The bladed rotor body of a 40 mm server fan, 500,000 a year. Datum: fan axis, z from the outlet face; inlet face at z 28.

- Duty: 11.3 l/s free, 470 Pa at zero flow; 18,000 rpm, anticlockwise seen from the inlet.
- Duct radius: 18.8 mm at z 0, widening 0.5 degrees toward the inlet. Vanes and motor base: fixed, up to z 6.8.
- Steel cup to carry: 20.4 mm across, z 7.8 to 22, with a twelve-sided opening 16.6 mm across flats in its end. It drives this part.
- Magnet in the cup: 18.75 x 16.8 mm, z 8.8 to 19.3; needs an end stop.
- Shaft to hold: 1.99 mm, up to z 25.8.
- Fixed coils reach radius 7.3 and z 21.5. A fixed tube, 6.6 mm across, ends at z 20.2; a push must land on it after 0.3 mm.
- A spring, 2.7 mm across, bears at z 20.5.
- Balance must be correctable at the inlet end.
- Flame class V-0.

Blades, cup and shaft must run true together, so V-0 PBT with 30% glass is moulded round both steel pieces while one core holds them.

Five blades reach a radius of 18.5 mm, 0.4 to 0.5 mm from the duct. They stand at about 45 degrees at the hub and 31 degrees at the tip, where the speed is higher. Each spans 69 of its 72 degrees, so two mould halves part between them; the hub is filled out under each blade to let the lower half leave.

The hub is about 22 mm across and leaves at least 0.8 mm over the cup. Plastic lines the cup's twelve-sided opening, which transmits the torque, and forms the magnet's stop at z 19.3. A 6 mm boss grips the shaft from z 20.5 up. Its end face seats the spring and lands on the tube after 0.3 mm. Six ribs tie the boss to the hub and stay 0.9 mm above the coils.

Twelve pockets in the face, 0.8 mm deep, take balancing putty.

The model, in CadQuery:

```python
"""Impeller. It is moulded round the yoke and the shaft, which one core holds true to each other."""

from math import cos, radians, sin, tan
import cadquery as cq

HUB_DRAFT = tan(radians(0.7))
DEPTH = 28
SHAFT_D = 2
TUBE_Z = 2.3
TUBE_TOP = 20.2
END_FLOAT = 0.3  # a push on the hub lands its boss on the tube
REAR_BEARING_Z = TUBE_Z
SHAFT_Z, SHAFT_L, SHAFT_CHAMFER = 0.8, 25, 0.25  # its end in the hub has a diamond knurl, which is drawn plain
JOURNAL_D = SHAFT_D - 0.01  # the inner rings slide under the preload
GROOVE_D = 1.5
GROOVE_W = 0.5
CLIP_T = 0.4
SHIM_T = 0.3
RIM_Z, YOKE_TOP, YOKE_D, YOKE_T, YOKE_BEND = 7.8, 22, 20.4, 0.8, 1.6
YOKE_HOLE_R, YOKE_FLATS = 8.6, 12  # the hub is moulded round the yoke's lip, whose flats drive it
MAGNET_H = 10.5
PUTTY_LEDGE = 1  # the second balancing plane, inside the yoke's rim
HUB_R, HUB_KNEE, FACE_R, FACE_Z, FACE_EDGE = 11, 20, 9.9, 27.4, 0.5
FACE_T, HUB_BORE_R, SHOULDER_R, SHOULDER_H, SHAFT_BOSS_D = 2, 7.8, 8.6, 1.2, 6
RIBS, RIB_T, RIB_Z = 6, 1, 22.4
POCKETS, POCKET_R, POCKET_L, POCKET_W, POCKET_DEPTH, POCKET_ANGLE = 12, 8.3, 2.8, 1.6, 0.8, -2  # for balancing putty
GATES, GATE_R, GATE_ANGLE, DIMPLE_D, DIMPLE_DEPTH, GATE_D = 3, 5, 54, 2, 0.25, 0.8
BLADES, TIP_R, ROOT_R = 5, 18.5, 11.25
BLADE_SPAN = 69
BLADE_CAMBER = 0.3  # the tail is steeper than the mean by that share
BLADE_T = (0.9, 1.6, 1.8, 1.6, 1.2)  # thickness along the axis, from nose to tail
BLADE_ROWS = [  # radius and angle of the leading edge
    (9.3, 2, 24.3, 11.2), (11, 0, 24.6, 11.4), (13.5, -1.3, 25, 11.6), (16, 0.5, 25.5, 12), (18.5, 5.5, 26, 12.4), (23, 15, 27, 13.2)]
SHIM_Z = REAR_BEARING_Z - SHIM_T
CLIP_Z = SHIM_Z - CLIP_T
UNDER_YOKE = YOKE_TOP - YOKE_T
MAGNET_Z = RIM_Z + PUTTY_LEDGE
SHOULDER_Z = MAGNET_Z + MAGNET_H
SHAFT_BOSS_Z = TUBE_TOP + END_FLOAT


def polar(r, angle):
    a = radians(angle)
    return r * cos(a), r * sin(a)


def turned(*outline):
    """The solid that an outline of (radius, z) sweeps round the axis."""
    plane = cq.Plane(origin=(0, 0, 0), xDir=(-1, 0, 0), normal=(0, 1, 0))
    return cq.Workplane(plane).polyline(outline).close().revolve(360, (0, 0), (0, 1))


def ring(bore, outside, z, height):
    return turned((bore / 2, z), (outside / 2, z), (outside / 2, z + height), (bore / 2, z + height))


def blade_section(r, angle, lead, trail):
    """The upright plane from a blade's leading edge to its trailing edge at one radius; in it, points of the underside at even angles."""
    nose, tail, half = cq.Vector(*polar(r, angle)), cq.Vector(*polar(r, angle - BLADE_SPAN)), radians(BLADE_SPAN / 2)
    shares = [k / (len(BLADE_T) - 1) for k in range(len(BLADE_T))]
    points = [(r * (sin(half) + cos(half) * tan((2 * f - 1) * half)), lead - (lead - trail) * f * (1 - BLADE_CAMBER + BLADE_CAMBER * f)) for f in shares]
    return cq.Plane(origin=nose, xDir=tail - nose, normal=(tail - nose).cross(cq.Vector(0, 0, 1))), points


def blade():
    """Cambered sections with a round nose and a thin tail, lofted from inside the hub and trimmed to the tip circle."""
    sections = []
    for row in BLADE_ROWS:
        plane, under = blade_section(*row)
        over = [(x, z + t) for (x, z), t in zip(under, BLADE_T)]
        over[0] = (over[0][0] + BLADE_T[0], over[0][1] - BLADE_T[0] / 3)
        section = (
            cq.Workplane(plane)
            .spline(under)
            .lineTo(*over[-1])
            .spline(over[::-1])
            .radiusArc(under[0], -BLADE_T[0])
            .close()
        )
        sections.append(section.val())
    return cq.Workplane(obj=cq.Solid.makeLoft(sections)).intersect(ring(0, 2 * TIP_R, 0, DEPTH))


def under_blade(ahead, behind, lift):
    """All that lies under a blade's middle surface, from ahead of its nose, lift above that edge, to behind its tail."""
    sections = []
    for row in BLADE_ROWS:
        plane, under = blade_section(*row)
        middle = [(x, z + t / 2) for (x, z), t in zip(under, BLADE_T)]
        nose = (under[0][0] + BLADE_T[0] / 2, under[0][1] + lift)
        tail = (middle[-1][0] - 0.2, middle[-1][1])
        end = under[-1][0] + behind
        section = (
            cq.Workplane(plane)
            .spline([nose, *middle[1:-1], tail])
            .lineTo(end, tail[1])
            .lineTo(end, 0)
            .lineTo(-ahead - HUB_DRAFT * nose[1], 0)
            .lineTo(-ahead, nose[1])
            .close()
        )
        sections.append(section.val())
    return cq.Workplane(obj=cq.Solid.makeLoft(sections))


def root_cone(r):
    return turned((0, RIM_Z), (r, RIM_Z), (r + (FACE_Z - RIM_Z) * HUB_DRAFT, FACE_Z), (0, FACE_Z))


def for_each_blade(part):
    shape = part.val()
    return cq.Workplane("XY").polarArray(0, 0, 360, BLADES).eachpoint(lambda loc: shape.moved(loc))


def balancing_pocket():
    """One pocket on the axis, with rounded corners and drafted walls."""
    corner = 0.2
    outlines = [
        cq.Workplane("XY", origin=(0, 0, FACE_Z - depth))
        .rect(POCKET_W - 2 * corner, POCKET_L - 2 * corner)
        .offset2D(corner - depth * tan(radians(2)))
        .val()
        for depth in (0, POCKET_DEPTH)
    ]
    return cq.Solid.makeLoft(outlines, True)


def hub_and_blades():
    """The impeller without the room that yoke and shaft take in it."""
    ceiling, neck = FACE_Z - FACE_T, SHOULDER_Z + SHOULDER_H
    impeller = turned((0, RIM_Z), (HUB_R + (HUB_KNEE - RIM_Z) * HUB_DRAFT, RIM_Z), (HUB_R, HUB_KNEE), (FACE_R, FACE_Z), (0, FACE_Z))
    impeller = impeller.edges(">Z").fillet(FACE_EDGE)

    # Under each blade the hub is filled out, so that the mould's lower half leaves it
    root = under_blade(0.15, 1.2, 0.25).intersect(ring(0, 2 * TIP_R, RIM_Z, DEPTH))
    impeller = impeller.union(for_each_blade(root)).intersect(root_cone(ROOT_R))
    impeller = impeller.union(for_each_blade(blade()))

    # Room for the motor, with a shoulder for the magnet and a boss for the shaft
    lean = (ceiling - neck) * HUB_DRAFT
    impeller = impeller.cut(
        turned((0, RIM_Z), (YOKE_D / 2 - YOKE_T / 2, RIM_Z), (YOKE_D / 2 - YOKE_T / 2, SHOULDER_Z), (SHOULDER_R, SHOULDER_Z), (HUB_BORE_R, neck),
               (HUB_BORE_R - lean, ceiling), (SHAFT_BOSS_D / 2 + lean, ceiling), (SHAFT_BOSS_D / 2, SHAFT_BOSS_Z), (0, SHAFT_BOSS_Z)))
    ribs = (
        cq.Workplane("XY", origin=(0, 0, ceiling))
        .polarArray((SHAFT_BOSS_D / 2 + HUB_BORE_R) / 2, GATE_ANGLE, 360, RIBS)
        .rect(HUB_BORE_R - SHAFT_BOSS_D / 2 + RIB_T / 2, RIB_T)
        .extrude(RIB_Z - ceiling, taper=1)
    )
    impeller = impeller.union(ribs)

    # Balancing pockets, and a dimple round each gate's pip
    pocket = balancing_pocket()
    pockets = (
        cq.Workplane("XY")
        .polarArray(POCKET_R, POCKET_ANGLE, 360, POCKETS)
        .eachpoint(lambda loc: pocket.moved(loc))
    )
    dimples = (
        cq.Workplane("XY", origin=(0, 0, FACE_Z))
        .polarArray(GATE_R, GATE_ANGLE, 360, GATES)
        .circle(DIMPLE_D / 2)
        .circle(GATE_D / 2)
        .extrude(-DIMPLE_DEPTH)
    )
    return impeller.cut(pockets).cut(dimples)


def cup(d, top, corner, rim=RIM_Z):
    return cq.Workplane("XY", origin=(0, 0, rim)).circle(d / 2).extrude(top - rim).edges(">Z").fillet(corner)


def make_yoke():
    return (
        cup(YOKE_D, YOKE_TOP, YOKE_BEND + YOKE_T)
        .cut(cup(YOKE_D - 2 * YOKE_T, UNDER_YOKE, YOKE_BEND))
        .cut(cq.Workplane("XY").polygon(YOKE_FLATS, 2 * YOKE_HOLE_R).extrude(DEPTH))
    )


def make_shaft():
    return (
        cq.Workplane("XY", origin=(0, 0, SHAFT_Z))
        .circle(JOURNAL_D / 2)
        .extrude(SHAFT_L)
        .edges("%CIRCLE")
        .chamfer(SHAFT_CHAMFER)
        .cut(ring(GROOVE_D, SHAFT_D, CLIP_Z, GROOVE_W))
    )


result = hub_and_blades().cut(make_yoke()).cut(make_shaft())
```
